Design the piece that holds an underwater arm on its vehicle's flat plate.

- Datum: the front face's centre, on the arm's axis, 24 mm above the plate; x runs rearward.
- The arm's M32 × 1 stub enters by 7.5 mm, then continues as a plain 30.7 mm pilot to x = 13.5.
- A bought 4 × 12 mm stainless pull dowel pin, tapped M2.5 in its lower end, at x = 11 rises from below into a slot in the pilot's wall, at 14.4 mm radius. It must not drop out in use, and must be drawn for service.
- The supply plug, 22 mm across, and its lead leave rearward along the axis.
- Plate bolts: two M5 from above at x = 48, y = ±11.5; or four M4 from below at x = 15 and 35, y = ±15.
- Loads: 15 N m bending, 12 N m roll, 3.3 kN from a lock ring on the front face.
- Sea water; 300 a year.

The block is milled from 6061-T6 and hard anodised. A 31 mm bore runs right through, threaded for the first 8.3 mm; it clears the pilot and leaves 4.5 mm round the plug, or 1 mm at the pin's tip.

The top slopes at 33° from the front down to a 5 mm toe. That opens the bore for the lead and uncovers the M5 heads, which seat 6 mm above the plate. The M4 holes stand beside the bore. Under it the wall is only 8.5 mm, and their 9.1 mm core holes would break through.

Roll puts 12 / 0.0144 = 830 N on the pin. Its hole is 0.02 mm undersize, for a press fit, and passes through the foot into the bore. The pin sits flush, so the plate keeps it in; with the bracket unbolted it can be drawn from below by a screw in its M2.5 thread. It is pressed in wet with jointing compound, which keeps the sea out from between steel and aluminium, so that it doesn't corrode fast.

CAD program (build123d, mm):

```python
"""Wedge bracket."""

import math
from build123d import *

def broken(section):
    """The section's corners as (radius, z), with its chamfers cut."""
    plain, corners = [(p[0] / 2, p[1]) for p in section], []
    for k, point in enumerate(section):
        here = plain[k]
        for other in (plain[k - 1], plain[(k + 1) % len(plain)]) if len(point) > 2 else ():
            share = point[2] / math.dist(here, other)
            corners.append(tuple(a + share * (b - a) for a, b in zip(here, other)))
        if len(point) == 2:
            corners.append(here)
    return corners


BASE_HEIGHT = 24  # base tube's axis over the mounting face
BODY_D = 39
BODY_R = BODY_D / 2
EDGE_R, LEAD_IN = 1, 0.3
PITCH = {1.6: 0.35, 2: 0.4, 2.5: 0.45, 3: 0.5, 4: 0.7, 6: 1}
CLEAR = {1.6: 1.8, 2: 2.2, 2.5: 2.7, 3: 3.4, 5: 5.5}
TIGHT = 0.02  # a hole's undersize where a dowel or a ring is pressed in
MOUNT_THREAD = 32
MOUNT_PITCH = 1
WEDGE_LENGTH, WEDGE_FOOT, WEDGE_CREST, WEDGE_TOE, WEDGE_CORNER, WEDGE_BLEND, WEDGE_THREAD = 66.5, 7.5, 7, 5, 4.5, 3, 8.3
WEDGE_BOLTS, WEDGE_SEAT, WEDGE_TAPS, WEDGE_TAP = [(48, -11.5), (48, 11.5)], (9.5, 6), [(x, y) for x in (15, 35) for y in (-15, 15)], 8  # 2 x M5 from above or 4 x M4 from below
LOCATING_PIN = (4, 12)
LOCATING_X = 11
LOCATING_HOLE = 9.5
DOWN = (Align.CENTER, Align.CENTER, Align.MAX)


def turned(section, plane=Plane.XY):
    """A section revolved about the plane's z."""
    with BuildPart() as body:
        with BuildSketch(Plane(plane.origin, x_dir=plane.x_dir, z_dir=-plane.y_dir)):
            Polygon(*broken(section), align=None)
        revolve(axis=Axis(plane.origin, plane.z_dir))
    return body.part


def bore(d, depth):
    Cylinder(d / 2, depth, align=DOWN, mode=Mode.SUBTRACT)


def core_depth(size, depth):
    return depth + 1.5 * PITCH[size] + 0.05


def tapped(size, depth):
    bore(size, depth)
    bore(size - PITCH[size], core_depth(size, depth))


def lead_in(d):
    Cone(d / 2, d / 2 + LEAD_IN, LEAD_IN, align=DOWN, mode=Mode.SUBTRACT)


def below(z):
    """A plane at z that looks down; its y runs the other way."""
    return Plane((0, 0, z), x_dir=(1, 0, 0), z_dir=(0, 0, -1))


with BuildPart() as wedge:
    with BuildSketch(Plane.XY.offset(-BASE_HEIGHT)):
        with Locations(((WEDGE_FOOT + WEDGE_LENGTH) / 2, 0)):
            RectangleRounded(WEDGE_LENGTH - WEDGE_FOOT, BODY_D, WEDGE_CORNER)
    extrude(amount=BASE_HEIGHT)
    add(turned([(0, 0), (BODY_D, 0, 0.3), (BODY_D, WEDGE_LENGTH - WEDGE_CORNER), (0, WEDGE_LENGTH - WEDGE_CORNER)], Plane.YZ))
    with BuildSketch(Plane.XZ):
        toe = (WEDGE_LENGTH, WEDGE_TOE - BASE_HEIGHT)
        rise = Vector(WEDGE_CREST, BODY_R) - Vector(toe)
        Polygon(Vector(toe) - rise / 10, (2 * WEDGE_LENGTH, BODY_D), Vector(toe) + rise * 1.2, align=None)
    extrude(amount=BODY_D, both=True, mode=Mode.SUBTRACT)
    fillet(wedge.faces().filter_by(GeomType.PLANE).filter_by(lambda f: f.normal_at().Z > 0.5).sort_by(SortBy.AREA)[-1].edges(), EDGE_R)
    with Locations(Plane((0, 0, 0), z_dir=(-1, 0, 0))):
        bore(MOUNT_THREAD - MOUNT_PITCH, WEDGE_LENGTH)  # the supply lead's plug goes in here
        bore(MOUNT_THREAD, WEDGE_THREAD)
    with Locations(*WEDGE_BOLTS):
        bore(CLEAR[5], BASE_HEIGHT)
        bore(WEDGE_SEAT[0], BASE_HEIGHT - WEDGE_SEAT[1])
    with Locations(below(-BASE_HEIGHT)), Locations(*WEDGE_TAPS):
        tapped(4, WEDGE_TAP)
    fillet(wedge.edges().sort_by_distance((WEDGE_FOOT, 0, -BODY_R))[0], WEDGE_BLEND)  # runs out on the foot's corners
    with Locations(below(-BASE_HEIGHT)), Locations((LOCATING_X, 0)):
        bore(LOCATING_PIN[0] - TIGHT, LOCATING_HOLE)
        lead_in(LOCATING_PIN[0] - TIGHT)

result = wedge.part
```
